Please design the link from shoulder to elbow of a 20 kg robot: 300 a year, in coolant mist, no permanent moulds.

Datum: the shoulder axis in the link's flat mounting plane; z runs to the elbow axis at 780 mm. Two reducer outputs enter that plane by 4 mm: 160 mm across with twelve M12 on 128 mm, and 112 mm with eight M10 on 78 mm. Peaks are 3,000 and 1,029 N m; slewing adds 2,940 N m sideways.

A 23 mm cable bundle enters and leaves on the two axes, runs 36.5 mm behind the plane and is clipped at z 400.

Stop pins in 28 mm sleeves stand at z 135, 32 mm either side of centre at the travel's ends. They press with 76 kN, up to 22 mm off the plane. A stop ring on a sleeve of 25.4 mm bore, 12 mm high, sits at z 662 and takes 45 kN.

Gauge pins, 6 mm, enter at x 104, z −80 and x −50, z 891.

Each reducer is greased through the link, by an M10 × 1 plug on its axis. The user's hoses want two M6 threads on the link's back, at x ±50, z 708.

Slewing twists the link, and the cables want to run inside it, so a closed hollow box answers both. Ductile iron, sand cast round one core, gives that shape with 8 mm walls. The body is 58 mm deep, 230 mm wide at the shoulder and 180 mm at the elbow.

Three round hatches, 156, 66 and 100 mm, carry the core and later let hands reach the screws and the clip. Their pads share one plane and are faced together.

Recesses 4 mm deep centre the reducers. Each bolt circle leaves out the screw that points along the arm, because the cables pass there. Eleven M12 at 60 kN still hold 11 × 60 × 0.15 × 0.064 = 6.3 kN m by friction.

The shoulder's stop lug is 34 mm across, 38 along and 22 high, so its root sees 76,000 × 22 / 7,320 = 230 MPa. A milled 26 mm peg squeezes the ring's sleeve. The wall is thicker behind both.

The model, in CadQuery:

```python
"""Lower arm."""

import math
import cadquery as cq

ARM_LENGTH = 780
ARM_SIDE = 100  # the lower arm's flat face, from the middle plane
STOCK, DRAFT, LEAD_IN = 3, 1.5, 0.5  # on machined faces of castings; degrees; chamfer of seats
EDGE_BREAK = 0.5  # round the machined faces of castings, where a hand meets them
ZERO_PIN = 6
PITCH = {5: 0.8, 6: 1}
TAP_DRILL = {5: 4.2, 6: 5}
CLEAR = {10: 11, 12: 13.5}
SINK = {10: 18, 12: 20}  # counterbores
POINT = 140  # carbide drills
REDUCER_2 = {"output": 160, "out_pcd": 128, "out_count": 12, "out_screw": 12}  # cycloidal
REDUCER_3 = {"output": 112, "out_pcd": 78, "out_count": 8, "out_screw": 10}  # cycloidal
PLUG_THREAD = 10
CLIP_D = 30
CLIP_SCREW_AT = 22
SHOULDER_STOP_RADIUS, ARM_LUG, ARM_LUG_HIGH = 135, (34, 38), 22  # the lug across and along the arm
ZERO_2_RADIUS, ZERO_2_ANGLE, ZERO_3_RADIUS, ZERO_3_ANGLE, ZERO_EAR_R, ZERO_EAR_THICK = 131, -37.5, 122, 114, 11, 14
ARM_HUB_R, ARM_HEAD_R, ARM_THICK, ARM_BACK_R, ARM_WALL, ARM_PARTING = 115, 90, 58, 46, 8, 6
ARM_OUTLINE = [(0, 0, ARM_HUB_R), (400, 170, -300), (334, 690, -250), (0, ARM_LENGTH, ARM_HEAD_R), (-334, 690, -250), (-400, 170, -300)]
ARM_PADS, ARM_RECESS, ARM_RELIEF, ARM_RELIEF_D, ARM_WEB, HEAD_WEB = 68, 4, 5.5, 44, 22, 18
FEED_RIB = 50  # its width at the root
HUB_PAD = [(0, 0, 106), (70, 100, 30), (-70, 100, 30)]
# hatches: at, opening, cover, pcd, count
HUB_HATCH, MIDDLE_HATCH, HEAD_HATCH = (0, 156, 188, 174, 8), (400, 66, 98, 84, 4), (ARM_LENGTH, 100, 126, 114, 6)
HATCHES = (HUB_HATCH, MIDDLE_HATCH, HEAD_HATCH)
HEAD_PAD_HALF, HEAD_PAD_DOWN, HEAD_PAD_TOP, KNOB_AT, KNOB_R = 64, 110, 63, (50, ARM_LENGTH - 72), 12  # a pad with two bosses for the user's hoses
ELBOW_STOP_RADIUS = 118
STOP_PEG = 26
STOP_PEG_HIGH = 12
STOP_BACKING = 18
BUNDLE_IN_ARM = ARM_SIDE + 36.5


def side_view(y=0):
    """The plane at y whose sketch coordinates are x and z."""
    return cq.Workplane("XZ", origin=(0, y, 0))


def polar(r, angle):
    return r * math.cos(math.radians(angle)), r * math.sin(math.radians(angle))


def ring(z, pcd, count, start=0):
    """Points (x, z) on a bolt circle."""
    points = [polar(pcd / 2, start + 360 * k / count) for k in range(count)]
    return [(u, z + v) for u, v in points]


def tangents(circles):
    """The straight runs of a band laid anticlockwise round circles (x, y, r); a negative r is a hollow."""
    runs = []
    for (x0, y0, r0), (x1, y1, r1) in zip(circles, circles[1:] + circles[:1]):
        out = math.atan2(y1 - y0, x1 - x0) - math.acos((r0 - r1) / math.hypot(x1 - x0, y1 - y0))
        runs.append(((x0 + r0 * math.cos(out), y0 + r0 * math.sin(out)), (x1 + r1 * math.cos(out), y1 + r1 * math.sin(out))))
    return runs


def band(circles, y, grow=0):
    """The outline of that band in the side view at y."""
    runs = tangents([(u, v, r + grow) for u, v, r in circles])
    sketch = side_view(y).moveTo(*runs[0][0])
    for (_, b), (c, _) in zip(runs, runs[1:] + runs[:1]):
        sketch = sketch.lineTo(*b).tangentArcPoint(c, relative=False)
    return sketch.close().val()


def frame(x0, x1, y0, y1, r):
    """The corner circles of a rounded rectangle."""
    return [(x1 - r, y0 + r, r), (x1 - r, y1 - r, r), (x0 + r, y1 - r, r), (x0 + r, y0 + r, r)]


def spin(profile, x=0, z=0):
    """Revolves a profile of (radius, y) about the line along Y through x and z."""
    return cq.Workplane("XY", origin=(x, 0, z)).polyline(profile).close().revolve(360, (0, 0, 0), (0, 1, 0))


def bore(z, d, depth, lead=LEAD_IN):
    """A flat-bottomed seat in the arm's flat face."""
    return spin([(0, depth), (d / 2, depth), (d / 2, lead), (d / 2 + lead, 0), (0, 0)], z=z)


def lump(circles, y, rise, edge=0, taper=DRAFT, grow=0):
    """A casting's body drawn from a band at y, with draft and rounded edges; a negative rise goes towards -Y."""
    shrink = abs(rise) * math.tan(math.radians(taper))
    solid = cq.Solid.makeLoft([band(circles, y, grow), band(circles, y + rise, grow - shrink)], True)
    body = cq.Workplane(obj=solid).clean()
    if edge:
        body = body.faces(">Y" if rise > 0 else "<Y").edges().fillet(edge)
    return body


def drilled(points, y, d, depth):
    """Plain holes from y towards +Y."""
    return side_view(y).pushPoints(points).circle(d / 2).extrude(-depth)


def tapped(points, y, size, depth):
    """Blind threads that go down from y towards -Y."""
    r = TAP_DRILL[size] / 2
    full = depth + math.ceil(2.5 * PITCH[size])
    tip = full + r / math.tan(math.radians(POINT / 2))
    profile = [(0, 0), (size / 2, 0), (size / 2, depth), (r, depth), (r, full), (0, tip)]
    tool = cq.Workplane("XZ").polyline(profile).close().revolve(360, (0, 0, 0), (0, 1, 0)).val()
    return side_view(y).pushPoints(points).eachpoint(lambda loc: tool.moved(loc), True)


def arm_screws(reducer, z, towards):
    """The output's bolt circle, less the hole on the side where the cables pass."""
    return ring(z, reducer["out_pcd"], reducer["out_count"], towards)[1:]


ZERO_2 = polar(ZERO_2_RADIUS, ZERO_2_ANGLE)
ZERO_3 = polar(ZERO_3_RADIUS, ZERO_3_ANGLE)
ARM_STOPS = [SHOULDER_STOP_RADIUS, ARM_LENGTH - ELBOW_STOP_RADIUS]
CLIP_SEAT_Y = BUNDLE_IN_ARM - ARM_SIDE - CLIP_D / 2
ARM_CLIP_SEAT = (CLIP_SCREW_AT, MIDDLE_HATCH[0])
KNOBS = [(side * KNOB_AT[0], KNOB_AT[1]) for side in (-1, 1)]
HUB_SCREWS = arm_screws(REDUCER_2, 0, 90)
HEAD_SCREWS = arm_screws(REDUCER_3, ARM_LENGTH, -90)
ARM_HOLES = {
    "hub screw holes": drilled(HUB_SCREWS, ARM_RECESS, CLEAR[REDUCER_2["out_screw"]], ARM_WEB - ARM_RECESS),
    "head screw holes": drilled(HEAD_SCREWS, ARM_RECESS, CLEAR[REDUCER_3["out_screw"]], HEAD_WEB - ARM_RECESS),
    "hub screw seats": drilled(HUB_SCREWS, ARM_WEB, SINK[REDUCER_2["out_screw"]] + 2, 2),
    "head screw seats": drilled(HEAD_SCREWS, HEAD_WEB, SINK[REDUCER_3["out_screw"]], 2),
    "hub grease port": drilled([(0, 0)], ARM_RELIEF, PLUG_THREAD, ARM_WEB - ARM_RELIEF + 2),
    "head grease port": drilled([(0, ARM_LENGTH)], ARM_RELIEF, PLUG_THREAD, HEAD_WEB - ARM_RELIEF + 2),
    "zero holes": drilled([ZERO_2, (ZERO_3[0], ARM_LENGTH + ZERO_3[1])], 0, ZERO_PIN, ZERO_EAR_THICK),
    "clip thread": tapped([ARM_CLIP_SEAT], CLIP_SEAT_Y, 6, 12),
    "boss threads": tapped(KNOBS, ARM_PADS, 6, 9),
    "cover threads": tapped([p for at, _, _, pcd, count in HATCHES for p in ring(at, pcd, count, 180 / count)], ARM_PADS, 5, 10),
}


def arm_body():
    top = ARM_PADS + STOCK
    body = lump(ARM_OUTLINE, ARM_PARTING, ARM_THICK - ARM_PARTING, edge=ARM_BACK_R, taper=2)
    body = body.union(lump(ARM_OUTLINE, ARM_PARTING, -ARM_PARTING, edge=5, taper=2))
    body = body.union(lump(HUB_PAD, ARM_PARTING + 4, top - ARM_PARTING - 4, taper=8))
    for at, _, cover, _, _ in (MIDDLE_HATCH, HEAD_HATCH):
        body = body.union(spin([(0, 20), (cover / 2 + 8, 20), (cover / 2, top), (0, top)], z=at))
    head_pad = frame(-HEAD_PAD_HALF - 4, HEAD_PAD_HALF + 4, ARM_LENGTH - HEAD_PAD_DOWN - 4, ARM_LENGTH, 18)
    body = body.union(lump(head_pad, 30, HEAD_PAD_TOP - 30, edge=4, taper=6))
    for x, z in KNOBS:
        body = body.union(spin([(0, HEAD_PAD_TOP - 8), (KNOB_R + 1, HEAD_PAD_TOP - 8), (KNOB_R, top), (0, top)], x, z))
    # stop lug of the shoulder
    across, along = ARM_LUG
    lug = frame(-across / 2, across / 2, SHOULDER_STOP_RADIUS - along / 2, SHOULDER_STOP_RADIUS + along / 2, 4)
    body = body.union(lump(lug, 2, -ARM_LUG_HIGH - 2, edge=2, taper=1))
    # stop peg of the elbow
    r = STOP_PEG / 2
    peg = [(0, 2), (r, 2), (r, EDGE_BREAK - STOP_PEG_HIGH), (r - EDGE_BREAK, -STOP_PEG_HIGH), (0, -STOP_PEG_HIGH)]
    body = body.union(spin(peg, z=ARM_STOPS[1]))
    # ears of the zero holes
    for z, out, angle, root in ((0, ZERO_2, ZERO_2_ANGLE, ARM_HUB_R), (ARM_LENGTH, ZERO_3, ZERO_3_ANGLE, ARM_HEAD_R)):
        foot = polar(root - 16, angle)
        ear = [(out[0], z + out[1], ZERO_EAR_R), (foot[0], z + foot[1], 2 * ZERO_EAR_R)]
        upper = lump(ear, ARM_PARTING, ZERO_EAR_THICK - ARM_PARTING, edge=2, taper=2)
        lower = lump(ear, ARM_PARTING, -ARM_PARTING, edge=2, taper=2)
        body = body.union(upper.union(lower))
    for z in (0, ARM_LENGTH):  # relief round the grease port
        body = body.cut(spin([(0, 0), (ARM_RELIEF_D / 2 + 2, 0), (ARM_RELIEF_D / 2, ARM_RELIEF), (0, ARM_RELIEF)], z=z))
    return body


def arm_room():
    """The cored inside, with its three hatches."""
    top = ARM_PADS + STOCK
    room = lump(ARM_OUTLINE, ARM_WALL, ARM_THICK - 2 * ARM_WALL, edge=ARM_BACK_R - ARM_WALL, taper=2, grow=-ARM_WALL)
    for at, opening, _, _, _ in HATCHES:
        room = room.union(spin([(0, 14), (opening / 2, 14), (opening / 2, top), (0, top)], z=at))
    for z, r, web in ((0, ARM_HUB_R, ARM_WEB), (ARM_LENGTH, ARM_HEAD_R, HEAD_WEB)):  # the webs that the reducers are bolted to
        room = room.cut(spin([(0, 0), (r + 12, 0), (r - 4, web + 2), (0, web + 2)], z=z))
    for stop in ARM_STOPS:  # the wall is thicker behind lug and peg
        room = room.cut(spin([(0, 0), (42, 0), (22, STOP_BACKING), (0, STOP_BACKING)], z=stop))
    # a rib feeds the peg from the head's web
    room = room.cut(lump([(0, z, FEED_RIB / 2) for z in (ARM_STOPS[1], ARM_LENGTH)], 0, HEAD_WEB + 2, taper=20))
    return room.cut(spin([(0, 0), (14, 0), (10, CLIP_SEAT_Y), (0, CLIP_SEAT_Y)], *ARM_CLIP_SEAT))


arm = arm_body().cut(arm_room())

# the pads are milled to one height
arm = arm.cut(side_view(ARM_PADS).center(0, ARM_LENGTH / 2).rect(2 * ARM_LENGTH, 2 * ARM_LENGTH).extrude(-2 * STOCK))
arm = arm.cut(bore(0, REDUCER_2["output"], ARM_RECESS))
arm = arm.cut(bore(ARM_LENGTH, REDUCER_3["output"], ARM_RECESS))

rims = [edge for face in arm.faces(">Y").vals() for edge in face.outerWire().Edges()]
arm = arm.newObject(rims).chamfer(EDGE_BREAK)

for holes in ARM_HOLES.values():
    arm = arm.cut(holes)

result = arm
```
